- The job is to close the rear end of a laser's beam housing and hold the conduit that brings its fibre and leads.
- Datum: middle of the housing's lower edge, x across, z up.
- The housing's base has M4 threads at x ±21, z 5 and x ±32, z 17; its sliding cover has M3 threads at x ±33.5, z 98.5. This plate must keep the cover from sliding out.
- Outline of the housing: 86 x 108 mm, with 12 mm bevels on the upper corners. Its floor inside is at z 10.
- The conduit ends in a split gland, M36, with a locknut 44 mm across flats inside.
- The fibre is 7 mm thick and has a 34 mm collimator fixed to its end; it can't be threaded through the gland.
- The conduit may tug with some 30 N. 200 a year.

The collimator would pass the bare gland hole with 2.5 mm to spare, but the plate would then be caught on the fibre, and come off it only with the collimator taken out. So the plate comes to the fibre from the side. A slot 8 mm wide runs from the lower edge up to the 36.5 mm gland hole, so the plate drops over fibre and leads, and the split gland then closes round them.

The hole is centred at z 33. There the locknut's lower flat clears the housing's floor by 1 mm. Its corners reach 25.4 mm and would strike the floor by 2.4 mm, so before the plate is screwed on, the nut is held with a flat straight down and the gland is turned tight from outside.

The slot cuts the lower edge in two. Each half has two M4 screws of its own, so neither can spring. Two M3 screws near the top hold the cover.

I mill it from 8 mm 6061 plate, with the M4 heads sunk 4 mm. It overlaps the housing by 0.5 mm at sides and top to cover the joint.

CAD program (FreeCAD, mm):

```python
"""Beam rear plate."""

import FreeCAD as App
import Part
from FreeCAD import Vector

CLEAR = {3: 3.4, 4: 4.5, 5: 5.5, 6: 6.6, 8: 9, 12: 13.5}
COUNTERBORE = {3: 6.5, 4: 7.5, 5: 9.5, 6: 11}
GLAND_HOLE = 36.5
LAY_IN = 8
BEAM_W = 86
BEAM_H = 108
BEAM_END = 8
BEAM_BEVEL = 12
BEAM_SCREWS = [(-32, 17), (-21, 5), (21, 5), (32, 17)]
HOOD_SCREWS = [(-33.5, 98.5), (33.5, 98.5)]
CONDUIT_Z = 33


def symmetric(half):
    """A whole outline from its right half."""
    return half + [(-x, z) for x, z in reversed(half) if x]


def bore(shape, places, d, depth):
    holes = [Part.makeCylinder(d / 2, depth, Vector(x, BEAM_END, z), Vector(0, -1, 0)) for x, z in places]
    return shape.cut(holes)


def counterbored(shape, places, m, depth, sunk):
    shape = bore(shape, places, CLEAR[m], depth)
    return bore(shape, places, COUNTERBORE[m], sunk)


def beam_end():
    side, top = BEAM_W / 2 + 0.5, BEAM_H + 0.5
    points = [Vector(x, 0, z) for x, z in symmetric([(side, 0), (side, top - BEAM_BEVEL), (side - BEAM_BEVEL, top)])]
    body = Part.Face(Part.makePolygon(points + points[:1])).extrude(Vector(0, BEAM_END, 0))
    upper = [e for e in body.Edges if e.BoundBox.YLength > BEAM_END / 2 and e.CenterOfMass.z > BEAM_H / 2]
    body = body.makeFillet(4, upper)
    lower = [e for e in body.Edges if e.BoundBox.YLength > BEAM_END / 2 and e.CenterOfMass.z < 1]
    return body.makeFillet(2, lower)


plate = beam_end()
plate = counterbored(plate, BEAM_SCREWS, 4, BEAM_END, 4)
plate = bore(plate, HOOD_SCREWS, CLEAR[3], BEAM_END)
plate = bore(plate, [(0, CONDUIT_Z)], GLAND_HOLE, BEAM_END)
plate = plate.cut(Part.makeBox(LAY_IN, BEAM_END, CONDUIT_Z, Vector(-LAY_IN / 2, 0, 0)))

result = plate
Part.show(result)
```
